The footwell of a moving cockpit carries two pedals and keeps the driver's feet off two driven legs that swing below it. In mm from the centre plane, the rear feet and the ground (x, y forward, z up): its floor's underside is at z 515, anywhere from y 840 to 1,760. It can hang from a 40 mm square dash bar, whose underside is at y 1,094, z 747, tilted 8°, and from two 45 mm square stubs at y 1,450, with undersides at z 717 from x ±158 outward. The pedals sit at x ±70, each on two M8 bolts 210 mm apart, and must shift by 240 mm, the rear bolt starting at y 1,255. The bolts screw into two tapped steel rails, 20 mm wide and 25 mm high, welded under the floor. The left one is pressed forward with 2 kN. A 20 mm conduit runs outside on the right and a 5 mm lead on the left, in clips with M5 screws. We build 60 a year.

A tray with its hangers in one piece saves joints in the load's path, so I fold a channel from 4 mm mild steel: a floor 875 mm long, 360 mm wide over the cheeks.

Each cheek rises to the dash bar and again to its stub, where the edges are welded. Between and beyond these it is cut lower, to 30 mm above the bend at the ends. The left cheek takes 2,000 × 250 / 360 = 1.4 kN on 72 mm of weld edge, about 5 MPa.

For the shift, two rows of sixteen 9 mm holes run at 30 mm pitch. Since 210 mm is seven pitches, both bolts of a pedal always meet a hole, in nine positions. The laser makes them at no extra work. Four M5 threads in each cheek take the cable clips. The floor alone is too thin to thread for the pedals, so their bolts pass through it into steel below.

CAD program (build123d, mm):

```python
"""Pedal box. Hung from the dash bar and the two stubs. x and y are the brief's; z = 0 is the floor's underside, 515 above the ground."""

import math
from build123d import *

WHEELBASE = 1450
FOOT_X, TIP_X = 522, 331
LEG_LENGTH = 720  # ball to ball, as it stands
LEG_INSET = FOOT_X - TIP_X
LEG_RISE = math.sqrt(LEG_LENGTH**2 - LEG_INSET**2)
TUBE = 50
TUBE_R = 3
FRAME_Z = 20  # underside of the base frame's tubes, above the ground
FOOT_Z = FRAME_Z + TUBE / 2
TIP_Z = FOOT_Z + LEG_RISE
CONDUIT_D = 20
BAR, BAR_WALL = 45, 3  # the stubs' width and wall
SIDE_D = 54
SIDE_X = 242
SIDE_Z = 775
SIDE_OVER = 28
SIDE_PATH = [(SIDE_X, -SIDE_OVER, SIDE_Z), (SIDE_X, 80, SIDE_Z), (355, 590, 650), (317, 960, 834), (SIDE_X, WHEELBASE - 80, SIDE_Z), (SIDE_X, WHEELBASE + SIDE_OVER, SIDE_Z)]
RAIL = 40
DASH_Y = 1100
PLATE_STEEL = 4
PEDAL_FLOOR_Z, PEDAL_BOX_X, PEDAL_BOX_Y = 515, 180, (860, 1735)  # its floor keeps the feet off the legs below
PEDAL_X = 70
PEDAL_HOLES = (-45, 165)
PEDAL_REACH, PEDAL_PITCH = (1300, 1540), 30  # for drivers of 1.5 to 1.95 m
LEAD_D, CHEEK_RUN_Z = 5, 550  # the pedals' lead, and the height above the ground at which it and the conduit run along the cheeks
CONDUIT_CLIPS_Y, LEAD_CLIPS_Y = (1720, 1680, 1440, 1200), (1720, 1460, 1200)
RISE_CLIP_AT = (1145, 685)
CLIP_REACH = 8.5
RIGHT, FORWARD, UP = Vector(1, 0, 0), Vector(0, 1, 0), Vector(0, 0, 1)


def cos(degrees):
    return math.cos(math.radians(degrees))


def tan(degrees):
    return math.tan(math.radians(degrees))


def frame(origin, z, y):
    return Location(Plane(origin, x_dir=Vector(y).cross(z), z_dir=z))


def tube_corner(thick):
    return max(TUBE_R, 1.2 * thick)


def drilling(holes):
    """Cylinders for holes given as (place, diameter, depth); each goes down its place's z."""
    return [place * Solid.make_cylinder(d / 2, depth + 1, Plane.XY.offset(-depth)) for place, d, depth in holes]


def fold(sheet, a, b, angle, thick):
    """A bend, of inside radius `thick`, on the edge a to b of a sheet that lies left of that edge on the plane `sheet`.
    Gives the bend and the plane of the flange: x from b to a, y away from the bend. A positive angle folds up."""
    a, b, up = sheet.from_local_coords(a), sheet.from_local_coords(b), sheet.z_dir
    axis = Axis(a + up * (2 * thick if angle > 0 else -thick), a - b if angle > 0 else b - a)
    bend = Solid.revolve(Face(Wire.make_polygon([a, b, b + up * thick, a + up * thick])), abs(angle), axis)
    turn = lambda v: v.rotate(Axis((0, 0, 0), axis.direction), abs(angle))
    return bend, Plane(axis.position + turn(b - axis.position), x_dir=turn(a - b), z_dir=turn(up))


def sheet_face(plane, corners, radius=0):
    with BuildSketch(plane) as outline:
        with BuildLine():
            Polyline(*corners, close=True)
        make_face()
        if radius:
            fillet(outline.vertices().filter_by(lambda v: v.Y > 1), radius)
    return outline.sketch


BAR_UNDER = TIP_Z - BAR / 2
DASH_TILT = math.degrees(math.atan2(SIDE_PATH[3][2] - SIDE_PATH[4][2], SIDE_PATH[4][1] - SIDE_PATH[3][1]))
DASH = Pos(0, DASH_Y, SIDE_PATH[3][2] - (DASH_Y - SIDE_PATH[3][1]) * tan(DASH_TILT) - SIDE_D / 2 / cos(DASH_TILT)) * Rot(-DASH_TILT, 0, 0)  # on top of the dash bar


def clip_taps(d, clips, thick):
    return [(clip * Pos(d / 2 + CLIP_REACH, 0, 0), 5, thick + 1) for clip in clips]


PEDAL_ROW = range(PEDAL_REACH[0] + PEDAL_HOLES[0], PEDAL_REACH[1] + PEDAL_HOLES[1] + 1, PEDAL_PITCH)
CONDUIT_CLIPS = [frame((PEDAL_BOX_X, y, CHEEK_RUN_Z), RIGHT, FORWARD) for y in CONDUIT_CLIPS_Y]
PEDAL_CLIPS = [frame((-PEDAL_BOX_X, y, CHEEK_RUN_Z), -RIGHT, -FORWARD) for y in LEAD_CLIPS_Y] + [frame((-PEDAL_BOX_X, *RISE_CLIP_AT), -RIGHT, UP)]
CHEEK_TAPS = [(Pos(0, 0, -PEDAL_FLOOR_Z) * place, d, depth) for place, d, depth in clip_taps(CONDUIT_D, CONDUIT_CLIPS, PLATE_STEEL) + clip_taps(LEAD_D, PEDAL_CLIPS, PLATE_STEEL)]

flat, (rear, front) = PEDAL_BOX_X - 2 * PLATE_STEEL, PEDAL_BOX_Y
under_dash = [(DASH * Pos(0, y, -RAIL)).position for y in (RAIL / 2 - TUBE_R, TUBE_R - RAIL / 2)]
ear = BAR / 2 - tube_corner(BAR_WALL)
cheek = [(WHEELBASE + ear, BAR_UNDER), (WHEELBASE - ear, BAR_UNDER), (1380, 615), (1250, 615), *[(p.Y, p.Z) for p in under_dash]]
with BuildPart() as box:
    with BuildSketch():
        with Locations((flat / 2, (rear + front) / 2)):
            Rectangle(flat, front - rear)
    extrude(amount=PLATE_STEEL)
    bend, side = fold(Plane.XY, (flat, rear), (flat, front), 90, PLATE_STEEL)
    add(bend)
    outline = [(0, 0), (0, 30), *[(front - y, z - PEDAL_FLOOR_Z - 2 * PLATE_STEEL) for y, z in cheek], (front - rear, 30), (front - rear, 0)]
    extrude(sheet_face(side, outline), PLATE_STEEL, side.z_dir)
    mirror(about=Plane.YZ)
    with Locations(*[(x * PEDAL_X, y) for x in (-1, 1) for y in PEDAL_ROW]):
        Hole(4.5)
    add(drilling(CHEEK_TAPS), mode=Mode.SUBTRACT)

result = box.part
```
